Oil wiped off two turning discs, 41 mm apart, must run aft into a sump: 2.1 l/min at 500 cSt. From the discs' axle, which carries 44 mm spacers, the sea lies 37 mm below.

In front, the channel lies on a strip sloping down aft at 32°, held by M4 screws 80 mm forward and 88 up, and 63 forward and 77 up. At its front the strip turns straight up, its inner face 98 forward and the bend's inner radius 2. Wipers 125 mm long clip along both sides of the channel, on a bead 3 wide and 2 high over a 2 mm neck, 20 above the underside. Behind, it passes a notch 33 mm wide in the sump's wall, whose sill is 158 aft and 7 up and whose top is 78 up. Sponge behind the wall, 8 mm thick with 26 mm slots, wants 2 mm of squeeze per side. Waves must not enter. We need 270 a year.

The sponge sets the outside width at 30 mm, and 2 mm walls leave 26 inside. From the 32° leg the trough bends to 10°, which brings it over the sill and still 12 mm clear of the spacers. At 10°, a depth of 24 mm carries (g sin 10°/ν)(hb³/12)(1 − 0.63b/2h) = 4.7 l/min, over twice the need.

Steep leg, bend, beads, roof and gate make one closed shape that no single fold gives, so it is printed in PA12 powder, lying on its side. The front end is shut. From 30 mm aft of the axle the trough is roofed, 28 mm high inside, and a 3 mm gate on the roof closes the notch up to the wall's top against waves.

Along the leg the walls are cut down to the beads, so a wiper presses on by thumb. The tail reaches 14 mm past the wall, beyond the sponge.

CAD program (FreeCAD, mm):

```python
"""Gutter. One trough from the disc's rim to the sump, shut at its front end and roofed where the sea could wash in. Each blade sits in a notch of its wall. y runs aft and z up, and the discs' axle lies at y = -110, z = 212. The finger is the strip that the gutter lies on."""

import FreeCAD as App
import Part
from FreeCAD import Vector
from math import radians, tan

LENGTH = 540
HEIGHT = 382
SKIN = 2
SUMP_Y = 46
SUMP_TOP = 290  # the front wall stands above the bow wave and harbour chop
FINGER_T = 2
FINGER_FRONT = -210
FINGER_KNEE = 310
LEG_SLOPE = 32
GUTTER_SCREWS = (22, 42)
LEG = App.Placement(Vector(0, FINGER_FRONT, FINGER_KNEE), App.Rotation(Vector(1, 0, 0), -LEG_SLOPE)) * App.Placement(Vector(0, 0, FINGER_T), App.Rotation())  # the upper face of the finger's leg; its y runs aft and down
GUTTER_T, GUTTER_W, GUTTER_H, GUTTER_LEG, GUTTER_SLOPE, GUTTER_FROM, GUTTER_TO = 2, 30, 26, 125, 10, -207.5, 62  # each carries 4.7 l/min of 500 cSt oil
HEEL = LEG.multVec(Vector(0, GUTTER_LEG, 0))  # where the gutter's leg meets its run to the sump
SUMP_LIP = HEEL.z - (SUMP_Y + SKIN - HEEL.y) * tan(radians(GUTTER_SLOPE))  # the gutters' tails lie on it
DUCT_FROM, DUCT_H, GATE_T = -80, 32, 3  # each gutter is roofed from well above the sea, and a gate on its roof shuts its notch in the sump's wall
SPONGE_T = 8
RAIL_X, RAIL_H, BEAD_W, BEAD_H = (GUTTER_W - GUTTER_T) / 2, 20, 3, 2  # a blade clips over the bead on each side of the gutter's leg
BLADE_FROM = -2
BLADE_L = 125
CLEAR = {3: 3.4, 4: 4.5, 5: 5.5, 6: 6.6}
SIDES = (-1, 1)


def beside(corners, by):
    """The line that runs beside an open line of corners, to its left."""
    ways = [(b - a).normalize() for a, b in zip(corners, corners[1:])]
    lefts = [Vector(0, -w.z, w.y) for w in [ways[0], *ways, ways[-1]]]
    return [p + (a + b) * (by / (1 + a.dot(b))) for p, a, b in zip(corners, lefts, lefts[1:])]


def gutter_side(low, high, front, width):
    """The gutter's side view, between two heights above its underside and aft of front, as a solid of the given width."""
    underside = [LEG.multVec(Vector(0, -2 * GUTTER_H, 0)), HEEL, Vector(0, GUTTER_TO, HEEL.z - (GUTTER_TO - HEEL.y) * tan(radians(GUTTER_SLOPE)))]
    points = beside(underside, low) + beside(underside, high)[::-1]
    side = Part.Face(Part.makePolygon(points + points[:1]))
    solid = side.translated(Vector(-width / 2, 0, 0)).extrude(Vector(width, 0, 0))
    return solid.common(Part.makeBox(width, LENGTH, HEIGHT, Vector(-width / 2, front, 0)))


gutter = gutter_side(0, GUTTER_H, GUTTER_FROM, GUTTER_W)
front_edges = [e for e in gutter.Edges if abs(e.CenterOfMass.x) < 0.01 and abs(e.CenterOfMass.y - GUTTER_FROM) < 0.01]
gutter = gutter.makeFillet(2 * FINGER_T, [min(front_edges, key=lambda e: e.CenterOfMass.z)])  # clears the finger's knee
duct = gutter_side(0, DUCT_H, DUCT_FROM, GUTTER_W)
gate = Part.makeBox(
    GUTTER_W, GATE_T, SUMP_TOP - SUMP_LIP - DUCT_H / 2,
    Vector(-GUTTER_W / 2, SUMP_Y + SKIN + SPONGE_T / 2 - GATE_T / 2, SUMP_LIP + DUCT_H / 2),
)
gutter = gutter.fuse(duct).fuse(gate).removeSplitter()
gutter = gutter.cut(gutter_side(GUTTER_T, DUCT_H - GUTTER_T, GUTTER_FROM + GUTTER_T, GUTTER_W - 2 * GUTTER_T))

for side in SIDES:
    x = side * RAIL_X - BEAD_W / 2
    notch = Part.makeBox(BEAD_W, BLADE_L + 0.6, GUTTER_H, Vector(x, BLADE_FROM - 0.3, RAIL_H))
    bead = Part.makeBox(BEAD_W, BLADE_L, BEAD_H, Vector(x, BLADE_FROM, RAIL_H - BEAD_H))
    gutter = gutter.cut(notch.transformed(LEG.toMatrix())).fuse(bead.transformed(LEG.toMatrix()))

for y in GUTTER_SCREWS:
    hole = Part.makeCylinder(CLEAR[4] / 2, 4 * GUTTER_T, Vector(0, y, -2 * GUTTER_T))
    gutter = gutter.cut(hole.transformed(LEG.toMatrix()))

result = gutter.removeSplitter()
Part.show(result)
```
